In a robot's wrist a shaft on the bend axis runs from a belt pulley outside the forearm's cheek to a reducer inside it, and this part carries the shaft's two ball bearings, 8 × 19 × 6 mm. Measured outward from the forearm's middle, the bearings start at 39 and 51; the cheek lies from 45 to 51 with a 25 mm bore and a 50 mm recess outside; the reducer's output has a 25 mm bore from 45 down to 36.5, with a 21 × 2 mm O-ring at its bottom, and eight M4 threads on a 38 mm circle that are reached through the cheek. The pulley's rim starts at 59 and its belt pulls 85 N at 63.5, a wave washer 1 mm high must press the outer bearing with 25 N, and 3,000 a year are needed.

One turned piece can line up cheek, reducer and shaft. Its 24.98 mm pilot passes the cheek's bore and enters the reducer's, and both bearing seats are ground with it. C45 steel keeps these fits better than a softer metal would.

The belt hangs over the outer bearing. With 12 mm between bearing centres, that one carries 85 × 21.5 / 12 = 152 N and the inner one 67 N, both light for this size.

Both seats are 19.02 mm, a slip fit. Between them the bore narrows to 15 mm. The inner bearing rests against one side of this shoulder and is fixed with retaining compound. The other side backs the wave washer, and the outer bearing slides, so play is taken out without a tight tolerance on length.

The pilot ends at 38, which leaves the O-ring 1.5 mm. A 47 mm flange, 2 mm thick, takes eight M4 screws, whose heads end 2 mm short of the pulley.

The part in FreeCAD (millimetres):

```python
"""Bearing bush."""

import math
import FreeCAD as App
import Part
from FreeCAD import Vector

LEAD_IN = 0.5  # chamfer at the mouth of a seat
SLIP = 0.02  # play of the bearings' outer rings in their G7 seats, and of the g6 pilot in the bores of cheek and reducer


def circle_of(pcd, count, start=0, at=(0, 0)):
    turns = [math.radians(start + k * 360 / count) for k in range(count)]
    return [(at[0] + pcd / 2 * math.cos(t), at[1] + pcd / 2 * math.sin(t)) for t in turns]


def section(profile):
    """Half the section of a round body, from corners (radius, level along the axis, chamfer)."""
    flat = [Vector(p[0], 0, p[1]) for p in profile]
    points = []
    for k, p in enumerate(profile):
        if len(p) > 2:
            for neighbour in (flat[k - 1], flat[(k + 1) % len(flat)]):
                points.append(flat[k] + (neighbour - flat[k]).normalize() * p[2])
        else:
            points.append(flat[k])
    return Part.Face(Part.makePolygon(points + points[:1]))


BEARING_698 = (8, 19, 6)
WAVE_WASHER_H = 1
FLAT_OUT_TAPS = circle_of(38, 8)
BUSH_D = 25
CHEEK_WEB = 51
J5_BEARING = 39
END_BEARING = CHEEK_WEB
BUSH_FACE, BUSH_NOSE, BUSH_WAY = CHEEK_WEB + 2, END_BEARING + BEARING_698[2], 15
BUSH_IN, BUSH_OUT = (BEARING_698[1] + SLIP) / 2, (BUSH_D - SLIP) / 2


def bush_profile(end, bearing):
    nose, spring_seat, shoulder = BUSH_NOSE + LEAD_IN, END_BEARING - WAVE_WASHER_H, bearing + BEARING_698[2]
    outside = [(BUSH_OUT, end, LEAD_IN), (BUSH_OUT, CHEEK_WEB), (23.5, CHEEK_WEB), (23.5, BUSH_FACE, 0.3), (12, BUSH_FACE), (12, nose, 0.3)]
    return [(BUSH_IN, end, LEAD_IN), *outside, (BUSH_IN, nose, LEAD_IN), (BUSH_IN, spring_seat), (BUSH_WAY / 2, spring_seat), (BUSH_WAY / 2, shoulder), (BUSH_IN, shoulder)]


BUSH = bush_profile(J5_BEARING - 1, J5_BEARING)

# screw holes
floor = CHEEK_WEB - 0.5
BUSH_CUTS = [Part.makeCylinder(4.5 / 2, BUSH_FACE - floor, Vector(x, y, floor)) for x, y in FLAT_OUT_TAPS]

piece = section(BUSH).revolve(Vector(0, 0, 0), Vector(0, 0, 1), 360)
result = piece.cut(BUSH_CUTS)
Part.show(result)
```
